This is the left wall of a tabletop jewelry chest, 10,000 a year, which carries two shelves and the top. Heights run from the upper face of the base's 3 mm floor panel, widths from the chest's centre plane, depths from its rear.

The drawers need a flat wall at 105 mm. Two 6 mm shelves, centred at heights 57 and 117, and an 8 mm top ending at 182 all reach out to 109 mm and forward to 127. A 3 mm back panel, flush with the rear, reaches 108.7. The base has a recess from 108 to 113 mm, 3 mm deep, which the floor panel fills except for a notch from 108.8 outward, 70 mm long and centred at depth 63.5. Two staples come up through the base and about 7 mm into the side's foot, at depths 13 and 111.

Loaded drawers, drawn 70 mm, put about 7 N on a shelf. Between winter and summer the shelves and top change 0.9 mm in depth; the base doesn't.

Mahogany, 8 mm thick, with the grain upright so that the side swells in depth together with the shelves and top. It is sawn to length, and every joint is routed on the inner face, in one setting.

The shelf dadoes are 6.2 mm wide, which leaves 0.2 mm for glue, and 4 mm deep, so half the board remains. They run through from rear to front and need no rounded ends. The top and the back sit in rebates of the same depth.

At the foot, only a tenon 60 mm wide, 4 mm thick and 3 mm long enters the base. Glued there, the side is fixed at its middle and its edges can move, about 0.45 mm each over the year. The staples don't leave the foot quite free: their legs, 0.7 mm thick in that direction, have to bend with it by about 0.35 mm. The notch leaves 5 mm at each end of the tenon, which clears the 2.5 mm cutter radius in its corners. The side is glued in bare, and the case is then lacquered whole, the running face included.

The part in OpenSCAD (millimetres):

```openscad
// Left side, inner face up. x is the height from the tenon's end, 3 mm below
// the floor panel's upper face; y is the depth from the side's middle, with the
// rear toward -y.

$fn = 96;

CASE_D = 127;
BOARD_T = 8;
BOTTOM_T = 3;
SHELF_T = 6;
BACK_T = 3;
ROW_H = 54;
ROWS = 3;
JOINT = 4;  // depth of the sides' rebates and dadoes, which run through to the front edge
FIT = 0.2;  // glue room in a dado or groove
TENON_W = 60;  // a stub tenon in the middle of each side's foot
CUTTER_R = 2.5;
ROW_PITCH = ROW_H + SHELF_T;
CASE_H = BOTTOM_T + ROWS * ROW_PITCH - SHELF_T + BOARD_T;
INNER_D = CASE_D - BACK_T;
SHELF_AT = [for (k = [1, 2]) BOTTOM_T + k * ROW_PITCH - SHELF_T / 2];  // centres, from the tenon's end
hand = -1;
eps = 0.01;

function arc(c, r, from, to, n = $fn / 4) =
    [for (i = [0 : n]) let (a = from + (to - from) * i / n) c + r * [cos(a), sin(a)]];

// The board with its tenon, and the cutter's radius in the two inner corners
module outline() {
    fillet_x = BOTTOM_T - CUTTER_R;
    fillet_y = TENON_W / 2 + CUTTER_R;

    polygon(concat(
        [[CASE_H, -CASE_D / 2], [CASE_H, CASE_D / 2], [BOTTOM_T, CASE_D / 2]],
        arc([fillet_x, fillet_y], CUTTER_R, 0, -90),
        [[0, TENON_W / 2], [0, -TENON_W / 2]],
        arc([fillet_x, -fillet_y], CUTTER_R, 90, 0),
        [[BOTTOM_T, -CASE_D / 2]]
    ));
}

// A cut across the full depth of the side, from x0 to x1
module cross_cut(x0, x1) {
    translate([x0, -CASE_D / 2 - eps, BOARD_T - JOINT])
        cube([x1 - x0, CASE_D + 2 * eps, JOINT + eps]);
}

module back_rebate() {
    translate([CASE_H / 2, hand * (INNER_D + eps) / 2, BOARD_T - JOINT / 2 + eps / 2])
        cube([CASE_H + 2 * eps, BACK_T + eps, JOINT + eps], center = true);
}

module side() {
    difference() {
        linear_extrude(BOARD_T) outline();

        cross_cut(-eps, BOTTOM_T);
        for (x = SHELF_AT)
            cross_cut(x - (SHELF_T + FIT) / 2, x + (SHELF_T + FIT) / 2);
        cross_cut(CASE_H - BOARD_T, CASE_H + eps);
        back_rebate();
    }
}

side();
```
